- In a gripper for sacks, pairs of these links push the fork shut through a knee joint that locks just past straight.
- Pivots: two hardened 12 mm m6 pins, 100 mm apart. The pins must not turn in the links; the other parts turn on the pins.
- Between the two links of a pair: a 25 mm lever on one pin and a 24 mm cylinder fork on the other.
- The pins have clip grooves, with 41.8 mm between the clips' inner faces.
- Worst load: the 628 N air cylinder pushes while a sack jams the fork 4° short of straight. That squeezes the pair with about 8 kN.
- Dust, no lubrication, indoor air.
- The gripper has two halves with one pair each, and 300 are built: 1,200 links a year.

Each link takes half of the 8 kN, so 4 kN in compression. A flat bar with two holes is enough, laser-cut from 8 mm S355 and zinc-plated. Two of them and the 25 mm lever make 41 mm, which fits between the clips with a little play.

The ends are R13 round 12 mm holes. That leaves 14 × 8 mm beside each hole, or 36 MPa, and 42 MPa of pressure on the pin. Over 100 mm, an 8 mm plate is far from buckling.

Both holes are reamed to 12 N7 after cutting and plating, because zinc would narrow a finished hole. The m6 pins then press in with 0.012 to 0.041 mm of interference and stay still, and all wear goes to the parts that turn on them. The usual H7 won't do: it can leave 0.011 mm of play, and the pin could turn. The link is symmetrical, so it can't be fitted the wrong way round.

CAD program (CadQuery, mm):

```python
"""Toggle link."""

import cadquery as cq

CLEVIS_PIN = 12
TOGGLE = 100
LINK_T = 8

link = (
    cq.Workplane("XY", origin=(TOGGLE / 2, 0, -LINK_T / 2))
    .slot2D(TOGGLE + 2 * 13, 2 * 13)
    .extrude(LINK_T)
    .cut(
        cq.Workplane("XY", origin=(0, 0, -LINK_T / 2 - 1))
        .pushPoints([(0, 0), (TOGGLE, 0)])
        .circle(CLEVIS_PIN / 2)
        .extrude(LINK_T + 2)
    )
)

result = link
```
